We need a push button for a thumb, 1,200 a year, two to each drone. It passes a press through the foam side of the fuselage to a battery latch inside.

All depths are from the floor of a shallow thumb dimple in the foam.
- Hole through the foam: 12 mm.
- Latch post on the same axis: 5.6 mm in diameter, its end 9.1 deep, its shoulder 15.6 deep.
- Travel: 2.7 inward, with up to 20 N. The latch springs it back.

At rest it must not stand out of the dimple, or the aircraft could lose its battery when it leans on something. It goes in from outside, after the body is closed. Expect dust, rain and −12 to 50 °C.

The face must stay below the dimple's floor and still meet a thumb, so it lies 0.2 mm deep. With the post's end at 9.1 mm, that leaves 8.9 mm of solid material between face and post. The thumb's force goes straight through it, and the glue only keeps the button on.

The bore is 6.0 mm wide and 4 deep, which leaves 0.2 mm round the post for glue. The whole button is 12.9 mm long and ends 2.5 mm short of the post's shoulder.

At 11 mm in diameter it has 0.5 mm of room all round in the foam, so grit or a slightly offset post doesn't jam it. Chamfers of 0.6 mm help it into the hole. Sintered nylon needs no tool and is tough enough for a solid plug like this.

The model, in CadQuery:

```python
"""Release button. Its face lies on z = 0; it slides in the foam and is bonded on the post."""

import cadquery as cq

PRINT_BOND = 0.4
RELEASE_POST = (5.6, 63.5)
DIMPLE_X = 72.6
BUTTON_D = 11

post_d, post_x = RELEASE_POST
floor = DIMPLE_X - 0.2 - post_x

result = (
    cq.Workplane("XY")
    .circle(BUTTON_D / 2)
    .extrude(floor + 4)
    .edges("%CIRCLE")
    .chamfer(0.6)
    .cut(
        cq.Workplane("XY", origin=(0, 0, floor))
        .circle((post_d + PRINT_BOND) / 2)
        .extrude(4)
    )
)
```
